This piece runs along the back of the thumb in an air-driven exercise glove, from the cuff to the last joint. It must hold its length while a bellows above it pushes, and bend with the knuckle.

Put x = 0 under the bellows' first folds, x toward the tip, y across.
- Four pairs of 3.5 mm studs come through at x = 7, 21, 35 and 49, each pair at y = ±4.
- The next piece joins at x = 56 and is 36 mm wide.
- A sleeve round the thumb, 36 mm wide over its edges, starts at x = 36.
- The cuff takes the rear edge, which runs between about x = -3 and x = -9.
- The knuckle bends 45 degrees at x = 21.

The bellows pulls it lengthwise with 10.5 N. Skin contact, wiped clean, 50,000 a year.

A flat piece that bends everywhere and carries little load suits 2 mm faced neoprene, cut with all its holes in one stroke of a steel-rule die. The holes then keep their pitch, which sets where the bellows is tied down.

The eight holes are 3 mm for 3.5 mm studs, so the cloth stretches round each stud and does not gape. At a row of holes the 28 mm width leaves 22 x 2 mm, and 10.5 N gives 0.24 MPa. That will not tear the facing, but any stretch costs bend, and with the usual jersey facing there is far too much. At a modulus of about 1 MPa, the 0.15 to 0.19 MPa between the rows stretches the 59 mm from cuff to next piece by about 10 mm. The whole 45 degree bend takes only 0.785 x 14 = 11 mm of the bellows, whose axis lies 14 mm above the middle of the cloth. So with jersey on both faces the piece would not hold its length. The face on the thumb is therefore a woven nylon that stretches only across the piece, with its stiff threads along x. With 0.03 mm² of thread to each mm of width, at 2 GPa, these grow by 10.5 x 59 / (28 x 0.03 x 2000) = 0.4 mm, and the crimp of the weave adds to that. The cloth is ordered to grow by no more than 1 mm in all under 10.5 N, and this has to be tested. The bellows' axis lies 15 mm above this facing, so 1 mm costs 4 of the 45 degrees. At the holes, a stud only has to push the cut threads 0.25 mm aside. The skin over a knuckle lengthens as it bends and this cloth hardly does, so the thumb has to slide in its sleeve; that has to be tried on hands.

The piece is about 29 mm wide over the knuckle, to leave the thumb free, and widens to 36 mm at x = 36, where the sleeve's edges need cloth to be sewn to. The flare is rounded, so no sharp inner corner starts a tear. The rear edge is shaped to follow the cuff.

The model, in CadQuery:

```python
"""Thumb back."""

import cadquery as cq

PITCH = 14  # from collar to collar
STUD_PITCH = 8
STUD_HOLE_D = 3
CLOTH = 2
KNUCKLE_FOLDS = 4  # groups of folds that share the knuckle's bend
FINGER_W = 28
THUMB_R = 14  # outside
FLANGE_W = 4
THUMB_W = 2 * (THUMB_R + FLANGE_W)
SLEEVE_X = 36  # the sleeve starts at the thumb's web, so that knuckle and ball lie free
THUMB_EDGE = [(SLEEVE_X, THUMB_W / 2, 40), (14, FINGER_W / 2, 40), (-11, FINGER_W / 2, 2), (-2, 0, 14),
              (-5, -FINGER_W / 2, 2), (26, -FINGER_W / 2, 8), (SLEEVE_X, -THUMB_W / 2, 8)]  # x, y, radius


def collar_x(k):
    return (k + 0.5) * PITCH


front = KNUCKLE_FOLDS * PITCH
corners = [(front, -THUMB_W / 2), (front, THUMB_W / 2), *[(x, y) for x, y, _ in THUMB_EDGE]]
holes = [(collar_x(k), side * STUD_PITCH / 2) for k in range(KNUCKLE_FOLDS) for side in (-1, 1)]

# The face on z = 0 lies on the thumb: woven nylon, stiff along X. The other face is jersey.
cloth = cq.Workplane("XY").polyline(corners).close().extrude(CLOTH)
for x, y, radius in THUMB_EDGE:
    cloth = cloth.edges(cq.selectors.NearestToPointSelector((x, y, CLOTH / 2))).fillet(radius)

studs = cq.Workplane("XY").pushPoints(holes).circle(STUD_HOLE_D / 2).extrude(CLOTH)
result = cloth.cut(studs)
```
